Please design the front half of the casing round a bottle-top pump's valve block. It also carries the removable spout arm. x runs forward from the pump's axis, z up from the bottle's rim; the rear half meets yours at x = 0.

- **Inside:** block 39.7 mm across; above it a guard tube of 40 mm, with lugs 46 mm across from z = 38 to 45.
- **Below:** a nut, 54.4 mm across up to z = -0.3, then 48.8 mm up to 6.5.
- **Discharge valve:** comes out at z = 28, 12.3 mm across; its 16 mm collar starts at x = 34.8.
- **Arm:** root face at x = 34.6, z = 8.5 to 46. Two lips, up to 2.2 mm thick and 21 mm apart, lie at z = 11.2 to 15.7, 25.2 to 29.7 and 39.2 to 44.8. The arm goes on 5 mm higher and slides down.

Uncapping pulls the spout down with 10 N at x = 164.5. Splashes, 121 °C autoclave. 8,000 a year.

A dry cover that has to survive splashes and 121 °C can be moulded in PP. The shell follows the nut's 54.4 mm diameter with a 2.2 mm wall. An inner shelf, bored 40 mm, centres it on the block.

At the front a hollow box brings a flat face out to x = 34.5. The discharge valve passes through a 12.6 mm hole in it, and the valve's collar traps the face with 0.3 mm of play.

Two rails on this face carry three lugs each, 2.4 mm in front of it, so the arm's lips slide in behind. The lugs are 4.5 mm high; with the arm lifted 5 mm the lips pass between them. Uncapping puts 10 × 130 / 33 = 39 N on the top pair. Each lug is 4.5 × 2 mm at its root, so shear is 2.2 MPa.

Four hooks, 1.5 mm thick, reach 7 mm across the seam to their barbs. Springing in 0.6 mm strains them 1.5 × 1.5 × 0.6 / 7² = 2.8%, which PP takes at assembly. Slides in the mould form them.

CAD program (CadQuery, mm):

```python
"""Front casing."""

import cadquery as cq

NUT_R = 27.2
PORT_Z = 28
PORT_D = 12
CASING_TOP, CASING_WALL, SHELF_Z, SHELF_T = 51, 2.2, 7.5, 3
MOUNT_X, MOUNT_W, ARM_LOW, ARM_TOP = 34.5, 28.6, 8.5, 46
RAIL_NECK, RAIL_HEAD, RAIL_X = 10.3, 11.7, 36.9
LUGS = (11.2, 25.2, 39.2)
LUG_H = 4.5
HOOK_AT = 20.4
HOOK_T = 1.5
HOOK_LENGTH = 7
HOOK_BARB = 0.6
EAVE_Z = 47.1
EAVE_HOOK = 2.6
GUARD_D = 40


def outline(*points):
    """A closed outline; a third number rounds that corner."""
    corners = [p[:2] for p in points]
    sketch = cq.Sketch().polygon([*corners, corners[0]])
    for p in points:
        if len(p) == 3:
            sketch = sketch.vertices(cq.selectors.NearestToPointSelector((*p[:2], 0))).fillet(p[2]).reset()
    return sketch


def turned(*points):
    return cq.Workplane("XZ").placeSketch(outline(*points)).revolve(360, (0, 0, 0), (0, 1, 0))


def both_sides(points):
    return [*points, *[(-u, v) for u, v in reversed(points)]]


def casing_seam(z=0):
    return cq.Workplane(cq.Plane(origin=(0, 0, z), xDir=(0, 1, 0), normal=(0, 0, 1)))


def hooks(z, height):
    """Two snap hooks that reach across a seam."""
    inner, outer = HOOK_AT, HOOK_AT + HOOK_T
    points = [(inner, -1), (outer, -1), (outer, HOOK_LENGTH), (outer + HOOK_BARB, HOOK_LENGTH), (outer + HOOK_BARB, HOOK_LENGTH + 0.8),
              (outer - 0.3, HOOK_LENGTH + 2.4), (inner, HOOK_LENGTH + 2.4)]
    hook = casing_seam(z).polyline(points).close().extrude(height)
    return hook.mirror("XZ", union=True)


def casing():
    inside = NUT_R - CASING_WALL
    pads = turned((HOOK_AT - 1, EAVE_Z), (inside + 0.5, EAVE_Z - 0.6), (inside + 0.5, EAVE_Z + 2), (HOOK_AT - 1, EAVE_Z + 2))  # pads for the upper hooks
    between = both_sides([(HOOK_AT - 0.5, -NUT_R), (HOOK_AT, 0), (HOOK_AT - 0.5, NUT_R)])
    pads = pads.cut(casing_seam().polyline(between).close().extrude(CASING_TOP))
    wall = turned((inside + 0.1, 0.3), (NUT_R, 0.3), (NUT_R, CASING_TOP - 0.6, 2), (GUARD_D / 2 + 0.3, CASING_TOP), (GUARD_D / 2 + 0.3, CASING_TOP - 2.2),
                  (inside, CASING_TOP - 2.8, 0.8), (inside, SHELF_Z + SHELF_T + 0.6, 0.6), (20, SHELF_Z + SHELF_T), (20, SHELF_Z), (inside - 0.1, SHELF_Z))
    return wall.union(pads)


middle, high = (ARM_LOW + ARM_TOP) / 2, ARM_TOP - ARM_LOW
half = (
    cq.Workplane("ZY", origin=(MOUNT_X, 0, middle))
    .placeSketch(cq.Sketch().rect(high, MOUNT_W).vertices().fillet(2.5))
    .extrude(14, taper=-1)
    .cut(cq.Workplane("XY").circle(NUT_R - 1).extrude(CASING_TOP))
    .union(casing())
    .intersect(cq.Workplane("XY").box(2 * NUT_R, 3 * NUT_R, CASING_TOP + 1, centered=(False, True, False)))
)
pocket = (
    cq.Workplane("ZY", origin=(MOUNT_X - CASING_WALL, 0, middle + 0.4))
    .placeSketch(cq.Sketch().rect(high - 2 * CASING_WALL - 0.8, MOUNT_W - 2 * CASING_WALL).vertices().fillet(1))
    .extrude(11.5, taper=-1)
)
half = half.cut(pocket)

for side in (1, -1):  # rails and lugs for the arm
    rail = [(MOUNT_X, 8.3), (RAIL_X + 2, 8.4), (RAIL_X + 2, RAIL_NECK), (MOUNT_X, RAIL_NECK)]
    half = half.union(
        cq.Workplane("XY", origin=(0, 0, LUGS[0]))
        .polyline([(x, side * y) for x, y in rail])
        .close()
        .extrude(LUGS[-1] + LUG_H - LUGS[0])
    )
    for z in LUGS:
        half = half.union(
            cq.Workplane("XY", origin=(RAIL_X + 1, side * (RAIL_HEAD - 1), z)).box(2, 2, LUG_H, centered=(True, True, False))
        )

half = half.cut(cq.Workplane("YZ", origin=(MOUNT_X, 0, PORT_Z)).circle(PORT_D / 2 + 0.3).extrude(4, both=True))

for z, height in ((SHELF_Z, SHELF_T), (EAVE_Z, EAVE_HOOK)):
    half = half.union(hooks(z, height))
between = [(0, SHELF_Z + SHELF_T), (0, EAVE_Z), (-10, EAVE_Z + 0.15), (-10, SHELF_Z + SHELF_T - 0.15)]
half = half.cut(cq.Workplane("XZ").polyline(between).close().extrude(NUT_R, both=True))  # draft on the hooks

result = half
```
